This buoyancy block hangs on the flank of an underwater vehicle and must give at least 20 kg of lift in sea water at 500 m. It is held by one M16 screw through a steady plate, 80 mm wide and 15 mm thick, that stands upright behind it and reaches 118 mm above and 60 mm below the screw. The beam behind the plate must stay clear. From the screw's axis there are 122 mm free upward, 145 mm downward to the fully open jaw, 391 mm toward a moving actuator and 393 mm the other way. The block will be knocked against the ship's side. Yearly need: 48.

Lift at 5 MPa calls for syntactic foam, which doesn't crush at that depth. At 48 a year it is routed from block and painted, with no mould to pay for.

The block is 750 × 232 × 196 mm. About 33 litres at 360 kg/m³ lift 33 × 0.665 = 22 kg. Edges of 25 mm radius chip less when it is knocked.

One screw would let the block turn, so a slot 81 mm wide and 6 mm deep runs up its back and keys on the plate with 1 mm of play. The slot is shallower than the plate is thick, which leaves 9 mm to the beam. In front, a recess 56 mm across and 30 mm deep takes a 50 mm washer and sinks the screw's head below the face.

The model, in CadQuery:

```python
"""Side float. The screw's axis is x = y = 0, y points up and the outer face is z = 0; the slot in its back keys it on the steady plate."""

import cadquery as cq

CLEAR = {3: 3.4, 4: 4.5, 5: 5.5, 6: 6.6, 8: 9, 12: 13.5, 16: 17.5}
SIDE_FLOAT, SIDE_FLOAT_R = (750, 232, 196), 25
SIDE_RECESS_D, SIDE_RECESS, SIDE_RECESS_R, FLOAT_KEY, FLOAT_PLAY = 56, 30, 6, 6, 1
FLOAT_PLATE = (80, 178, 15)

length, height, thick = SIDE_FLOAT
back = cq.Workplane("XY", origin=(0, 0, -thick))
slot = back.box(FLOAT_PLATE[0] + FLOAT_PLAY, height, FLOAT_KEY, centered=(True, True, False))

block = (
    back.box(length, height, thick, centered=(True, True, False))
    .edges()
    .fillet(SIDE_FLOAT_R)
    .faces(">Z")
    .workplane(origin=(0, 0, 0))
    .hole(SIDE_RECESS_D, SIDE_RECESS)
    .faces(">Z")
    .edges("%CIRCLE")
    .fillet(SIDE_RECESS_R)
    .faces(">Z")
    .workplane(origin=(0, 0, 0))
    .hole(CLEAR[16])
    .cut(slot)
)

result = block
```
